Needed: the plate that closes the top of a small robot's drive bay and carries its controller board. Learners look through it at the drives.

Datum: middle of the axle, x rearward, y right, in mm.
- It rests on two brackets, |y| 15.3 to 20.3, which take 2 mm screws at x = -23 and 12.3, |y| = 17.8.
- M4 bolts to the board above: (-38.2, ±19.7) and (22, 0). Round each front one, a hexagon spacer, 7 across flats, holds the plate up from below. The rear one has none, and can push down with 48 N.
- Two servo connectors under the board dip 0.7 below this plate's top face: x -47.4 to -39.5, |y| 5.4 to 15.3. Their leads come up from below, in front.
- A pin header, 2.4 × 15.2, centred on (18.8, -12.7), ends only 0.2 above the plate and must never touch it.
- An 8.1 wide battery plug slides in from the rear along y = -8.9, dipping 1.3 below the top face. It must not go on a neighbouring pin, 2.54 away.
- Wheels start at |y| = 30.

Quantity: 1,500 a year, indoors.

A flat, transparent piece with many openings suits laser-cut acrylic, here 3 mm thick, and needs no tool.

The front notch is 31 wide and runs back to x = -30, so the connectors hang in it. It clears the connectors by only about 0.25 a side, but leaves 2 of plate beside each front bolt hole. Its inner corners have a 4 mm radius.

At the rear, an 8.7 wide notch guides the plug with 0.3 of play a side. That is far less than one pin pitch, so the plug can't go on the wrong pins. The notch runs into a slot 4.4 × 16.8 under the header, which keeps the plate clear whatever the height of the nuts.

The price is 2.4 of acrylic between the notch and the rear bolt hole. With 48 N on that bolt, this is the place to test first. A tail out to x = 28 puts material behind the bolt and lengthens the guide.

The model, in FreeCAD:

```python
"""Upper plate. x and y run from the middle of the axle; z = 0 is the plate's underside, 6.25 above the axle."""

import FreeCAD as App
import Part
from FreeCAD import Vector

WHEEL_Y = 30
HUB_BOSS_END = 1.6
EAR_Z = 15.9
SPLINE_TOP = 29.9
SPLINE_GRIP = 2.7
SERVO_Y = WHEEL_Y + HUB_BOSS_END + SPLINE_GRIP - SPLINE_TOP
M4_HOLE = 4.3
M2_HOLE = 2.2
FRONT, REAR, WIDTH, FRONT_R = -48.5, 22.3, 54, 7
TAIL_LEFT = -21.7
TAIL_RIGHT = 10.8
TAIL_SLANT = 2.5
BOLT_FRONT_X, BOLT_Y, BOLT_REAR_X = -38.2, 19.7, 22
FRONT_BOLTS = [(BOLT_FRONT_X, -BOLT_Y), (BOLT_FRONT_X, BOLT_Y)]
BOLTS = [*FRONT_BOLTS, (BOLT_REAR_X, 0)]
PLATE_T, CORNER_R = 3, 1.5
NOTCH_W, NOTCH_MOUTH_R = 31, 0.8
NOTCH_END, NOTCH_R = -30, 4
UPPER_TAIL, PLUG_GUIDE_PLAY, HEADER_PLAY = 28, 0.6, 1
BRACKET_T = 5
TOP_SCREW_XS = (-23, 12.3)
BRACKET_Y = SERVO_Y + EAR_Z - BRACKET_T / 2
TOP_SCREWS = [(x, side * BRACKET_Y) for side in (-1, 1) for x in TOP_SCREW_XS]
PITCH = 2.54
SERIAL_AT = (17.2, -5 * PITCH)
PLUG_GAP = 2.8
HEADER_BASE = (2.4, 4.6)
POWER_PLUG = (12.8, 8.1, 4.8)
POWER_PLUG_X = SERIAL_AT[0] + PLUG_GAP
POWER_PLUG_Y = SERIAL_AT[1] + 1.5 * PITCH

half, guide_w = WIDTH / 2, POWER_PLUG[1] + PLUG_GUIDE_PLAY
guide_side, header_end = POWER_PLUG_Y + guide_w / 2, SERIAL_AT[1] - 3 * PITCH
slot_front, slot_rear = POWER_PLUG_X - HEADER_BASE[0] - HEADER_PLAY, POWER_PLUG_X + HEADER_PLAY
slot_end = header_end - HEADER_PLAY


def fillet_corners(shape, radius, chosen):
    """Round the upright edges whose x and y are chosen."""
    edges = [e for e in shape.Edges
             if e.BoundBox.ZLength > PLATE_T / 2 and chosen(e.CenterOfMass.x, e.CenterOfMass.y)]
    return shape.makeFillet(radius, edges)


outline = [
    (FRONT, -half), (REAR, -half), (REAR, TAIL_LEFT - TAIL_SLANT), (UPPER_TAIL, TAIL_LEFT + TAIL_SLANT),
    # the battery plug's belly runs in this notch, so it goes on no other pins
    (UPPER_TAIL, guide_side - guide_w), (slot_rear, guide_side - guide_w),
    # the header's base hangs over this slot, so the deck rests on its bolts alone
    (slot_rear, slot_end), (slot_front, slot_end), (slot_front, guide_side), (UPPER_TAIL, guide_side),
    (UPPER_TAIL, TAIL_RIGHT - TAIL_SLANT), (REAR, TAIL_RIGHT + TAIL_SLANT), (REAR, half), (FRONT, half),
    # the servo plugs hang in this notch
    (FRONT, NOTCH_W / 2), (NOTCH_END, NOTCH_W / 2), (NOTCH_END, -NOTCH_W / 2), (FRONT, -NOTCH_W / 2),
]
points = [Vector(x, y, 0) for x, y in outline]
plate = Part.Face(Part.makePolygon(points + points[:1])).extrude(Vector(0, 0, PLATE_T))

plate = fillet_corners(plate, FRONT_R, lambda x, y: x < FRONT + 0.1 and abs(y) > half - 0.1)
plate = fillet_corners(plate, CORNER_R, lambda x, y: x > 0)
plate = fillet_corners(plate, NOTCH_R, lambda x, y: abs(x - NOTCH_END) < 0.1 and abs(y) < NOTCH_W / 2 + 0.1)
plate = fillet_corners(plate, NOTCH_MOUTH_R, lambda x, y: x < FRONT + 0.1 and abs(y) < NOTCH_W / 2 + 0.1)

holes = [Part.makeCylinder(M4_HOLE / 2, PLATE_T + 2, Vector(x, y, -1)) for x, y in BOLTS]
holes += [Part.makeCylinder(M2_HOLE / 2, PLATE_T + 2, Vector(x, y, -1)) for x, y in TOP_SCREWS]

result = plate.cut(holes)
Part.show(result)
```
